Staff pour hydrogen peroxide solution into the robot's head through an opening in the top of its dome. Design the lid. It comes off by hand, perhaps in gloves, and must keep mist and splashes in while the robot drives.

Take the dome's flat top as datum, on the opening's axis. The flat is 132 across and falls away outside that. A rubber ring with a bore of 45 sits in the opening, from about 1.5 to 7 below the flat; its rubber is 3 thick radially. Three screw heads, 2.5 high, stand on the flat at radius 34, and we'd like them hidden. The finished robot may not rise more than 30 above the flat. Nothing pulls on the lid but the hand. 300 a year.

PP stands peroxide and moulds well in thin walls, so the lid is one injection moulding: a shallow cap with a hollow plug in the middle.

The plug is 46 across at the rubber. It squeezes the ring by 0.5 mm all round, which both seals and holds the lid, so there is no thread or latch to clean. It reaches 8 below the flat, just past the rubber, and its tip is chamfered to find the bore.

The cap is 132 across and covers the whole flat with its three screws, which stand in the hollow between plug and rim. Its rim sits 1 mm above the dome. Only the rubber's grip keeps it there: pushed harder, the rim comes to rest on the flat, and the plug still fills the ring.

It is 24 high, which gives gloved fingers a side to hold, and its top ends 25 above the flat. Rim and top are 2.5 thick, the plug is thinner, and all upright faces have draft.

The part in build123d (millimetres):

```python
"""Crown. The filler cap; its hollow plug squeezes the rubber ring in the opening by a sixth. z = 0 is the rim's lower edge, 1 above the dome's flat."""

from build123d import *

CROWN_R = 66
CROWN_H = 24
PP_WALL = 2.5
PLUG_D = 46


def outline(corners, inset=0):
    """A face through corners (x, y) or (x, y, rounding), made smaller all round by inset."""
    if sum(a[0] * b[1] - b[0] * a[1] for a, b in zip(corners, [*corners[1:], corners[0]])) < 0:
        corners = corners[::-1]
    with BuildSketch() as face:
        Polygon(*[c[:2] for c in corners], align=None)
        for x, y, r in (c for c in corners if len(c) > 2):
            fillet(face.vertices().sort_by_distance((x, y, 0))[0], r)
        if inset:
            offset(amount=-inset, kind=Kind.INTERSECTION)
    return face.sketch


def mirrored(corners):
    """The whole of an outline of which corners are the right half."""
    right = [c for c in corners if c[0]]
    return right + [(-c[0], *c[1:]) for c in reversed(right)]


def spun(corners, inset=0):
    """The solid of revolution about z of corners (radius, height, rounding); with inset, the room inside a wall of that thickness."""
    with BuildPart() as body:
        with BuildSketch(Plane.XZ):
            add(outline(mirrored(corners), inset) if inset else outline(corners))
            if inset:
                split(bisect_by=Plane.YZ)
        revolve(axis=Axis.Z)
    return body.part


r, top = PLUG_D / 2, CROWN_H - PP_WALL

result = spun([(0, CROWN_H), (CROWN_R - 0.6, CROWN_H, 6), (CROWN_R, 0), (CROWN_R - PP_WALL, 0), (CROWN_R - PP_WALL - 0.6, top, 3.5), (r + 0.3, top, 1), (r, -8), (r - 0.6, -9), (r - 1.4, -9), (r - 1.7, top, 1), (0, top)])
```
